The robot's flippers are swinging arms with a rubber track round them. Along each edge of the arm, on both faces, a row of rollers backs the track. This part holds one such row.

Take the first roller's axis as datum. Six rollers, 22 mm across, stand in line at a pitch of 25.5 mm, each on an M5 stud with 7 mm of thread. The track's inner face is 11 mm outward of that line. The part lies flat on the arm, which is 10 mm thick. M4 bolts pass through the arm at 12.75 and 89.25 mm, 10 mm inward of the roller line.

From the arm's middle to the track's edge there are 23 mm, and a roller with its stud takes 10.8 of them. At worst the last roller is pushed inward with 490 N. Mud and water are normal. A robot needs eight, 160 a year.

Across the track there are 23 − 5 − 10.8 = 7.2 mm left for this part, so it is 7 mm thick, just the length of the studs' threads.

The last roller overhangs the second bolt by 38 mm. The push runs parallel to the strip's faces, so the strip's height resists it. A band 12 mm high, centred on the roller line, sees 490 N × 25.5 mm = 12.5 N m at the fifth stud's hole. The fourth's, between the bolts, sees more: the first bolt holds back with 490 N × 38.25 / 76.5 = 245 N, and 245 N × 63.75 mm = 15.6 N m, or about 100 MPa, before the small twist from the roller's offset. 7075-T6 yields at over 400 MPa, so this height is enough. Its outer edge stays 5 mm short of the track.

The bolts lie 10 mm further in. Only there does the band widen, into two tapered lugs, and the rest stays narrow to save mass eight times over.

I mill it from 7075 plate. The hard alloy gives good M5 threads for overhung rollers. The strip has no handed features, so turned over it fits either face and either edge of the arm, and one drawing serves all eight.

The part in FreeCAD (millimetres):

```python
"""Roller strip. The origin is on the flipper wheel's axis, at half the strip's thickness; the first roller's axis is at X 77, Y 69, and Y points outward to the track."""

import math
import FreeCAD as App
import Part
from FreeCAD import Vector

CLEAR = {3: 3.4, 4: 4.5, 5: 5.5, 6: 6.6}
FLIPPER_WHEEL_R = 80
ROLLER_D = 22
FLIPPER_ROLLERS, FLIPPER_ROLLER_FIRST, FLIPPER_ROLLER_PITCH = 6, 77, 25.5
STRIP, STRIP_FROM, STRIP_TO, STRIP_BOLT_LINE = 7, 54, 75, 59
STRIP_STUDS = [(FLIPPER_ROLLER_FIRST + k * FLIPPER_ROLLER_PITCH, FLIPPER_WHEEL_R - ROLLER_D / 2) for k in range(FLIPPER_ROLLERS)]
STRIP_BOLTS = [(FLIPPER_ROLLER_FIRST + k * FLIPPER_ROLLER_PITCH, STRIP_BOLT_LINE) for k in (0.5, 3.5)]


def outline(points, z):
    """A face at height z through (x, y, corner radius)."""
    corners = [Vector(x, y, z) for x, y, _ in points]
    arcs = []
    for k, (here, point) in enumerate(zip(corners, points)):
        r = point[2]
        before = (corners[k - 1] - here).normalize()
        after = (corners[(k + 1) % len(corners)] - here).normalize()
        half = before.getAngle(after) / 2
        setback = r / math.tan(half)
        middle = here + (before + after).normalize() * (r / math.sin(half) - r)
        arcs.append((here + before * setback, middle, here + after * setback))
    edges = []
    for k, (start, middle, end) in enumerate(arcs):
        edges.append(Part.Arc(start, middle, end).toShape())
        edges.append(Part.LineSegment(end, arcs[(k + 1) % len(arcs)][0]).toShape())
    return Part.Face(Part.Wire(edges))


def drilled(at, d, depth):
    """Cylinders of diameter d, from the strip's top down."""
    return [Part.makeCylinder(d / 2, depth, Vector(x, y, STRIP / 2), Vector(0, 0, -1)) for x, y in at]


def cleared(at, d, depth):
    return drilled(at, CLEAR[d], depth)


def make_roller_strip():
    first, last, back = STRIP_STUDS[0][0] - 6, STRIP_STUDS[-1][0] + 6, STRIP_TO - 12
    lugs = [point for x, _ in STRIP_BOLTS for point in ((x - 11, back, 5), (x - 4, STRIP_FROM, 4), (x + 4, STRIP_FROM, 4), (x + 11, back, 5))]
    profile = outline([(first, back, 3), *lugs, (last, back, 3), (last, STRIP_TO, 3), (first, STRIP_TO, 3)], -STRIP / 2)
    strip = profile.extrude(Vector(0, 0, STRIP))
    return strip.cut(drilled(STRIP_STUDS, 5, STRIP) + cleared(STRIP_BOLTS, 4, STRIP))


result = make_roller_strip()
Part.show(result)
```
